Inside a relay socket, a sliding piece passes a lever's push to the underside of a relay and raises it by 3 mm or more. It runs in an upright shaft 5.35 mm wide and 5.0 mm deep, whose floor is 20.4 mm below the relay's seat. In the front half of the depth its left wall ends 6.1 mm below the seat. The lever's round toe, 2.6 mm across, sits 6.85 mm to the left of the shaft's left wall and 3.1 mm below the seat, in the front half of the depth. It rises 3.4 mm and drifts 0.5 mm toward the shaft, pushing with up to 45 N. Two relay pins, 3.5 mm long, come down over the same stretch in the rear half, and must stay untouched. A relay being plugged in pushes the piece down again. A sight hole in the front cover, 1.6 mm wide, shows whether it is down; the hole reaches from 6.3 to 8.9 mm below the seat and starts 1.05 mm to the right of the shaft's left wall. 500,000 a year, in air of up to 60 °C.

The push comes from well outside the shaft, so the piece needs a long guide: its body is 20.4 mm tall and 5.05 mm wide. The toe is 9.5 mm from the body's middle, and at a friction of 0.3 a guide shorter than 2 x 0.3 x 9.5 = 5.7 mm would jam. More than 10 mm stays guided at full lift.

A tongue in the front half reaches over the toe and leaves the rear half to the pins. Its fork is 2.8 mm high, so the toe drives it both ways, with 0.7 mm beyond the toe for the drift. If the relay bears only on the body, the fork's upper jaw, 2.3 x 2.0 mm, sees 45 x 1.5 / 1.53 = 44 MPa.

That suits PBT with 30% glass, which also slides well on the housing. It is injection moulded, parted in the middle, and the body is hollowed to 1 mm walls, up to 1.9 mm at the top, against sink marks. A window in its front wall, 1.3 x 3.3 mm, lies behind the sight hole while the piece is down; at full lift the piece covers the hole but for 0.2 mm.

The model, in build123d:

```python
"""Ejector, in its low position. x runs to the right, y to the rear from the middle of the shaft's depth, z up.
The relay's seat is at z = 65.4, the shaft's left wall at x = -5.65."""

from build123d import *

WIDTH, SKIN, WALL, DRAFT, PLAY, SEAM = 6.4, 0.7, 0.8, 0.6, 0.2, 0.15
BACK = WIDTH / 2
FLOOR = BACK - SKIN


def box(x0, x1, z0, z1):
    return [(x0, z0), (x1, z0), (x1, z1), (x0, z1)]


BAY = 65.4
PIN_GAPS, FIRST_PIN = [3.78, 11.34, 5.04, 5.04], -12.5
PINS = [FIRST_PIN + sum(PIN_GAPS[:n]) for n in range(5)]
DIVIDERS = [x - PIN_GAPS[-1] / 2 for x in PINS[2:]]
TOE, TOE_D = (-12.5, 62.3), 2.6
EJECTOR_X, EJECTOR_LOW, EJECTOR_STEP, TONGUE_X = (-5.5, DIVIDERS[0] - WALL / 2 - SEAM), 45, 64.5, (-13.4, -7.8)
EJECTOR_WALL = 1


def side_plane(y):
    return Plane.XZ.offset(-y)


def profile(*outlines):
    with BuildSketch() as sketch:
        for points in outlines:
            turn = sum(a[0] * b[1] - a[1] * b[0] for a, b in zip(points, points[1:] + points[:1]))
            with BuildSketch():
                Polygon(*[p[:2] for p in points[::1 if turn > 0 else -1]], align=None)
                for x, z, radius in (p for p in points if len(p) == 3):
                    fillet(vertices().sort_by_distance((x, z))[0], radius)
    return sketch.sketch


def drafted(sketch, start, *ends, angle=DRAFT):
    """A side view extruded from y = start to each end, narrowing as it goes."""
    solids = []
    for face in (side_plane(start) * sketch).faces():
        for end in ends:
            prism = Solid.extrude(face, (0, end - start, 0))
            walls = [f for f in prism.faces() if abs(f.normal_at().Y) < 0.5]
            solids.append(prism.draft(walls, Plane((0, start, 0), z_dir=(0, end - start, 0)), angle) if angle else prism)
    return solids


(left, right), (tip, root), half, wall = EJECTOR_X, TONGUE_X, FLOOR - PLAY, EJECTOR_WALL
low, high, end = TOE[1] - TOE_D / 2 - PLAY, TOE[1] + TOE_D / 2, TOE[0] + TOE_D / 2 + 0.7
tongue = [(tip, BAY), (root, BAY), (root, EJECTOR_STEP), (left + 0.5, EJECTOR_STEP), (left + 0.5, low - 1),
          (tip, low - 1), (tip, low), (end, low, 1.2), (end, high, 1.2), (tip, high)]
with BuildPart() as ejector:
    add(drafted(profile(box(left, right, EJECTOR_LOW, BAY)), 0, -half, half))
    add(drafted(profile(box(left - 1, -2.1, EJECTOR_STEP, BAY + 1)), -half, 0), mode=Mode.SUBTRACT)
    add(drafted(profile(tongue), 0, -half))  # its fork takes the lever's toe
    add(drafted(profile(box(left + wall, right - wall, EJECTOR_LOW + wall, EJECTOR_STEP - wall)), half, wall - half), mode=Mode.SUBTRACT)
    add(drafted(profile(box(-4.6, -3.3, 55.5, 58.8)), -half, wall - half), mode=Mode.SUBTRACT)

result = ejector.part
```
